Please design the sacrificial element behind a robot's swivel stop. A sliding block carries one at each end, in a trough 35.6 mm wide and 28 deep; the element's axis lies 14 above the floor. Measured from the block's middle, its inner end sits at 19, in a socket that reaches out to 29. A 6 mm buffer with a short stem closes its outer end. The trough ends at 128, and the block must first slide 37 before the buffer touches. Socket and stem will be made to your diameters. Normal touches must leave no mark. In an overrun it has to absorb 1,150 J within 38 mm and push back with no more than 45 kN, or the block suffers. We build 1,500 robots a year with two in each, so 3,000.

A steel tube that folds along its length gives a fairly even force after a first peak, takes its energy once and costs little to renew. The length follows from the trough: 128 − 37 − 6 − 19 = 66 mm. Ten of that sits in the socket, so 56 stand free and 18 remain after a 38 mm stroke.

The energy needs at least 1,150 J / 38 mm = 30 kN, and the block allows 45. A tube of 20 outside and 16 inside has 113 mm² of section. I estimate that it folds at about 37 kN, which makes 1,400 J. That is 327 MPa over the section, above the 235 that S235 guarantees, so it counts on the drawn tube's extra strength and each batch needs a crush test. The 37 kN is a mean, and the first fold starts at a peak above it. The block's 45 kN is 398 MPa over the section, which hard-drawn tube can pass. So the test must record that peak too: a batch that goes over 45 kN, or takes less than 1,150 J in 38 mm, is not fitted.

At 20 mm it clears the trough floor by 4. It is precision tube in S235, sawn square, deburred and zinc plated, with no other machining.

CAD program (CadQuery, mm):

```python
"""Crush tube. Its axis is z, and z = 0 is its inner end, 19 from the block's middle."""

import cadquery as cq

CRUSH_TUBE = (16, 20, 66)

bore, outside, length = CRUSH_TUBE
tube = cq.Workplane("XY").circle(outside / 2).circle(bore / 2).extrude(length)

result = tube
```
